Ten buttons, lamps and switches on the control panel of a washing machine each need a label that can't be swapped or lost. The devices are the common 22 mm kind: they pass through a 22.5 mm panel hole, have a round bezel of 29.5 mm, and are clamped by a ring from behind. The panel is 1.5 mm painted steel. The devices stand 92 mm apart sideways, and the nearest thing above any of them starts 59 mm over its centre.

Put the text above the bezel, where a hand on the button doesn't hide it. Wet, oily gloves will touch it, and it gets wiped with detergent. That makes 400 a year.

The device itself can hold the plate. A 22.5 mm hole lets it sit between bezel and panel, so the clamping ring grips both, and the label can't come off until the device does. No screws or glue are needed. But the seal under the bezel then presses on the plate, and a bare plate wouldn't seal to the panel: detergent could creep behind it and through the hole to the wiring. So each plate goes on with a 0.5 mm nitrile rubber gasket behind it, with the same outline and hole, and the ring squeezes that against the panel. The gasket is a part of its own, asked of the control panel's designer; the model is the plate alone.

The plate is 30 wide, to match the 29.5 mm bezel, and 50 high. It reaches 15 mm below the centre, about level with the bezel's edge, and 35 mm above, well short of the 59 available. That leaves a field of about 30 × 20 mm for the text. A blank field would label nothing, so each plate has its own device's words laser-marked there, in letters about 4 mm high, one word to a line: Fault, Reset, Heat, Fill, Skimmer, Fan, Basket, Door up, and Door down on two plates. The laser darkens the steel itself and cuts no groove, so the model shows the field plain; a sticker or plain print could come off in the wiping.

It is 1 mm stainless 304, laser-cut and deburred. Detergent and gloves don't harm the bare metal, and 1 mm, or 1.5 mm with the gasket, adds little to the thickness that the device must clamp. Nothing keys the plate against turning, so it has to be held straight while the ring is tightened.

The model, in OpenSCAD:

```openscad
// Legend holder. Each device's own words are laser-marked above the hole.

$fn = 96;

panel_hole = 22.5;
thickness = 1;
eps = 0.1;

difference() {
    translate([-15, -15, 0])
        cube([30, 50, thickness]);
    translate([0, 0, -eps])
        cylinder(d = panel_hole, h = thickness + 2 * eps);
}
```
